- Holds the emergency stop, charge socket and key switch at the tail of a floor robot.
- Datum: middle of the panel's outer face, at the top of the floor plate.
- Centres 26 mm above the plate: stop at x −37, socket at 0, key switch at +37.
- Switches: 22 mm type to IEC 60947-5-1, for 22.3 mm holes, with 29 mm nuts behind. The key switch has a lug towards the socket that must stop it turning. Socket: M12 with two flats 11 mm apart.
- Floor plate: M4 screws from below at x ±40, 17 mm inwards from the outer face. There is no room for a spanner above once the contacts are on.
- Two posts leave 116 mm between them.
- A palm may hit the stop with 300 N, inwards.
- 50 a year.

The palm's blow sets the thickness. It tips the panel over the inner edge of its foot, 11 mm beyond the screws, so the screw next to the stop button pulls with 300 x 26 / 11 = 709 N. If only half of the foot's width works, the bending there is 7,800 / (50.6 x 1.5) = 103 MPa. In 3 mm 5052 that is well below the yield of 190; in 2 mm it would be 231 MPa and the foot would bend.

So it is one laser-cut piece with a single bend of 4 mm inside radius: a face 44 mm high and a foot 28 mm deep running inwards. At 112 mm wide it leaves 2 mm to each post. The switch nuts end almost 5 mm above the bend.

The key switch's hole has a 3.2 mm notch for the lug, and the socket's hole has two flats 11.2 mm apart. Press nuts in the foot take the screws from below, so no spanner is needed. The upper corners are rounded 4 mm.

The part in build123d (millimetres):

```python
"""Switch panel. The face lies on y = 0 and the foot runs toward +y."""

import math
from build123d import *

CLINCH_HOLE = {3: 4.2, 4: 5.4}
SHEET_T = 2
SHEET_R = 2
PLATE_T = 4
BASE_UNDER = 48
BASE_Z = BASE_UNDER + PLATE_T
RECESS_R = 4
PANEL_W = 112
PANEL_H = 44
PANEL_T, PANEL_R, PANEL_FOOT = 3, 4, 28  # for a palm's blow on the stop button
PANEL_NUTS = [(-40, 17), (40, 17)]
SWITCH_X, SWITCH_Z = 37, 78
SWITCH_HOLE, SWITCH_NOTCH = 22.3, (3.2, 13)  # IEC 60947-5-1, 22 mm
JACK_HOLE, JACK_FLATS = 12.2, 11.2  # M12 barrel socket 5.5 x 2.5


def bent_section(line, t=SHEET_T, r=SHEET_R):
    """Sheet of thickness t along a middle line with bends of inside radius r."""
    points = [Vector(*p) for p in line]
    ways = [(b - a).normalized() for a, b in zip(points, points[1:])]
    lefts = [Vector(-w.Y, w.X) * (t / 2) for w in ways]
    shifts = [lefts[0], *((a + b) / (1 + a.dot(b) / a.dot(a)) for a, b in zip(lefts, lefts[1:])), lefts[-1]]
    with BuildSketch() as section:
        Polygon(*[p - s for p, s in zip(points, shifts)], *[p + s for p, s in zip(points, shifts)][::-1], align=None)
        for p, s, a, b in zip(points[1:], shifts[1:], ways, ways[1:]):
            inward = s * math.copysign(1, a.cross(b).Z)
            fillet(section.vertices().sort_by_distance(p + inward)[0], r)
            fillet(section.vertices().sort_by_distance(p - inward)[0], r + t)
    return section.sketch


high = SWITCH_Z - BASE_Z
with BuildPart() as panel:
    extrude(Plane.YZ * bent_section([(PANEL_T / 2, PANEL_H), (PANEL_T / 2, PANEL_T / 2), (PANEL_FOOT, PANEL_T / 2)], PANEL_T, PANEL_R), PANEL_W / 2, both=True)
    fillet(panel.edges().filter_by(Axis.Y).group_by(Axis.Z)[-1], RECESS_R)
    with BuildSketch(Plane.XZ):
        with Locations((0, high)):
            Circle(JACK_HOLE / 2)
            Rectangle(JACK_FLATS, JACK_HOLE, mode=Mode.INTERSECT)
        with Locations((-SWITCH_X, high), (SWITCH_X, high)):
            Circle(SWITCH_HOLE / 2)
        with Locations((SWITCH_X, high)):
            Rectangle(*SWITCH_NOTCH[::-1], align=(Align.MAX, Align.CENTER))  # keeps the key switch from turning
    extrude(amount=-PANEL_T, mode=Mode.SUBTRACT)
    with Locations(*PANEL_NUTS):
        Hole(CLINCH_HOLE[4] / 2)

result = panel.part
```
